Each inner wing panel of the drone is made in halves that meet on a cruise motor's axis. This is the half to the right of that axis.

Datum: the motor's axis at the leading edge; x back, y right, z up, in mm. The section is a 12% cambered one of 352 chord at 2.5° incidence, constant to y = 161.5. There it meets the pod on one wing and a boom rail on the other. The other half is bonded at y = 0.

Two tubes pass through and are bonded: 25 diameter at x = 80, z = 4.5, and 16 at x = 215, z = −1. Leads run spanwise at x = 48, 118, 148 and 176; the first turns into the nacelle.

The nacelle's barrel needs the nose clear to x = 62 and y = 27. Two of its screws land at x = 64, y = 34.5, above and below; they take half of 29 N thrust. Air load: 30 N. The printer's room is 330 × 250 × 200. 50 a year.

The tubes carry the wing's bending, so this half only has to hold its shape and pass 30 N of air load and 14.5 N of thrust to them. A 1 mm skin printed in PA12 does that, and its two faces weigh about 2 × 352 × 161.5 × 1 mm × 1.01 g/cm³ = 115 g.

The 352 mm chord is longer than the printer's room. Tilted by 24.5°, the section takes up about 327 mm and fits.

Three ribs, each 1 mm thick, stand at the ends and in the middle. Collars 5 mm long widen the glue joint round each tube, with bores 0.2 mm over size. Holes in the ribs lighten them, pass the leads and let the powder out.

The nose is cut away for the nacelle, and a 1.2 mm wall closes the cut. A 20 mm hole in that wall brings in the motor's leads. Above and below, 7 mm bosses take thread-forming screws, which bite directly into nylon and need no inserts.

The model, in CadQuery:

```python
"""Centre section starboard. The origin is on the motor's axis at the leading edge, with x forward, y left and z up; the part is then turned 24.5 degrees about y, trailing edge up, as it is printed."""

import math
import cadquery as cq

TAPPER_PILOT = 2.4
TAPPER_BOSS = 7
BOND_GAP = 0.2  # on the diameter of a bonded or sliding tube
ROOT_CHORD = 352
CAMBER, THICKNESS, INCIDENCE, TRAILING_EDGE = 0.03, 0.12, 2.5, 1.2  # NACA 3412
SKIN, RIB, COLLAR, COLLAR_LONG = 1, 1, 1.3, 5
POD_HALF, FRAME_T = 75, 1.5
ROOT_Y = POD_HALF + FRAME_T
NACELLE_Y = 238
RAIL_Y = 2 * NACELLE_Y - ROOT_Y
SPARS = MAIN_SPAR, REAR_SPAR = (-80, 4.5, 25), (-215, -1, 16)  # x, z, diameter
DUCTS = CRUISE_DUCT, FRONT_DUCT, REAR_DUCT, SERVO_DUCT = -48, -118, -148, -176  # cable ways through the ribs
RIB_HOLES = (-22, *DUCTS, -243, -265, -284)
NOTCH_X = -62
NOTCH_HALF = 27
NACELLE_SCREW, NACELLE_SEAT_Z = (-64, 34.5), (-18.5, 26)
SLANT = 24.5  # a section with the full root chord lies on the diagonal of the printer's room
FAR = 500


def station(y):
    """A section plane so far from the nacelle's axis, toward -y."""
    return cq.Workplane("XZ", origin=(0, -y, 0))


def mid(x):
    u = -x / ROOT_CHORD
    camber = CAMBER * ROOT_CHORD * (1 - ((u - 0.4) / (0.4 if u < 0.4 else 0.6)) ** 2)
    return camber + x * math.tan(math.radians(INCIDENCE))


def half(x):
    """Half the thickness, by the NACA four-digit rule."""
    u = -x / ROOT_CHORD
    return 5 * THICKNESS * ROOT_CHORD * (0.2969 * u**0.5 - 0.126 * u - 0.3516 * u**2 + 0.2843 * u**3 - 0.1036 * u**4) + u * TRAILING_EDGE / 2


def outline(wall):
    def skin(t):
        x = -t * t * ROOT_CHORD
        return x, mid(x) + math.copysign(half(x), t)

    end, points = math.sqrt(1 - 9 * wall / ROOT_CHORD), []
    for k in range(-10, 11):
        t = end * k / 10
        (x0, z0), (x, z), (x1, z1) = skin(t - 0.001), skin(t), skin(t + 0.001)
        step = math.hypot(x1 - x0, z1 - z0)
        points.append((x - wall * (z1 - z0) / step, z + wall * (x1 - x0) / step))
    return points


def body(y0, y1, wall=0):
    return station(y0).spline(outline(wall), parameters=list(range(21))).close().extrude(y1 - y0)


def tube_way(spar, more, y0, y1):
    """A spar's section, larger by so much."""
    x, z, d = spar
    return station(y0).center(x, z).circle((d + more) / 2).extrude(y1 - y0)


def ribs(room, length, bays, shut=()):
    """Leaves ribs with lightening holes and spar collars standing in a room. shut: (station, x) of holes that are left out."""
    for k in range(bays + 1):
        y = length * k / bays
        y0, y1 = (y - 2, y + RIB) if k == 0 else (y - RIB, y + 2) if k == bays else (y - RIB / 2, y + RIB / 2)
        plate = station(y0).rect(2 * FAR, FAR)
        for x in RIB_HOLES:
            r = 0.6 * half(x)
            free = all(abs(x - spar[0]) > r + spar[2] / 2 + COLLAR + 0.5 for spar in SPARS)
            if free and r > 2.5 and -ROOT_CHORD < x - r and x + r < -6 and (y, x) not in shut:
                plate = plate.moveTo(x, mid(x)).circle(r)
        room = room.cut(plate.extrude(y1 - y0))
        for spar in SPARS:
            start = y - COLLAR_LONG * (1 if k == bays else 0.5)
            stop = y + COLLAR_LONG * (1 if k == 0 else 0.5)
            room = room.cut(tube_way(spar, 2 * COLLAR, start, stop))
    return room


def notch(wall=0):
    return cq.Workplane(origin=(NOTCH_X - wall, -NOTCH_HALF - wall, -40)).box(
        9 - NOTCH_X + wall, NOTCH_HALF + wall + 2, 80, centered=False
    )


def screw_way(d, depth, z):
    """A round way from a nacelle screw's seat into the wing."""
    x, y = NACELLE_SCREW
    return cq.Workplane(origin=(x, -y, z)).circle(d / 2).extrude(-math.copysign(depth, z))


def centre_section():
    """Half a centre panel, from the nacelle's axis toward -y."""
    long = RAIL_Y - NACELLE_Y
    room = ribs(body(-1, long + 1, SKIN), long, 2, shut=[(0, x) for x in RIB_HOLES[:2]])
    room = room.cut(notch(1.2))
    for z in NACELLE_SEAT_Z:
        room = room.cut(screw_way(TAPPER_BOSS, 12, z))

    piece = body(0, long).cut(room).cut(notch())
    piece = piece.cut(station(0).center(CRUISE_DUCT, mid(CRUISE_DUCT)).circle(10).extrude(NOTCH_HALF + 2))
    for z in NACELLE_SEAT_Z:
        piece = piece.cut(screw_way(TAPPER_PILOT, 11, z))
    for spar in SPARS:
        piece = piece.cut(tube_way(spar, BOND_GAP, -1, long + 1))
    return piece


result = centre_section().rotate((0, 0, 0), (0, 1, 0), SLANT)
```
